Eight M10 screws hold a turntable's steel face plate down on its drive, and none may touch the plate, which has to stay electrically separate. One of these parts goes round each screw. The plate is 29 mm thick. Each place has a 14 mm through hole and, from the top, a counterbore 30 mm across and 21 mm deep. The screw's head bears on a steel washer 25 mm across and 4 mm thick, whose underside must lie 17 mm below the plate's top. The screw is tightened to 10 kN; other parts take the sideways load. The plate's underside rests on an insulating sheet. With eight to a table we use 320 a year.

The screw could touch the plate in three places: along its shank, under its washer and beside its head. A stepped sleeve covers all three.

Its neck is 13.8 mm outside and 10.5 mm inside, so 1.65 mm of laminate lines the hole. The neck stops 0.5 mm short of the plate's underside, which means it can never hold the plate off its seat. The head is 29.8 mm across with a 26 mm pocket, and keeps the washer's edge away from the counterbore.

Between washer and plate lies a 4 mm floor, the only part under load. It is squeezed over the ring between 14 and 25 mm: 10,000 N on 337 mm² is 30 MPa. Phenolic laminate bears that in compression, where a softer plastic would creep and loosen the screw.

It is turned from laminate rod, and drops in by hand with 0.2 mm of play.

CAD program (CadQuery, mm):

```python
"""Insulating bush."""

import cadquery as cq

WEB = 15
FACE_PLATE_T = 29
INSULATION = 3
BUSH_D, BUSH_NECK, BUSH_DEPTH, WASHER = 30, 14, 21, (10.5, 25, 4)
EDGE = 0.3

# flange and neck
outside = (
    cq.Workplane("XY")
    .circle((BUSH_D - 0.2) / 2)
    .extrude(-BUSH_DEPTH)
    .edges("%CIRCLE")
    .chamfer(EDGE)
    .faces("<Z")
    .workplane()
    .circle((BUSH_NECK - 0.2) / 2)
    .extrude(FACE_PLATE_T - 0.5 - BUSH_DEPTH)
    .faces("<Z")
    .edges()
    .chamfer(EDGE)
)

# washer pocket
pocketed = (
    outside.faces(">Z")
    .workplane(origin=(0, 0, 0))
    .circle((WASHER[1] + 1) / 2)
    .cutBlind(-(FACE_PLATE_T + INSULATION - WEB))
    .faces(">Z")
    .edges(cq.selectors.RadiusNthSelector(0))
    .chamfer(EDGE)
)

# screw hole, chamfered at both ends
result = (
    pocketed.faces("<Z")
    .workplane(origin=(0, 0, 0))
    .hole(WASHER[0])
    .edges("%CIRCLE")
    .edges(cq.selectors.RadiusNthSelector(0))
    .chamfer(EDGE)
)
```
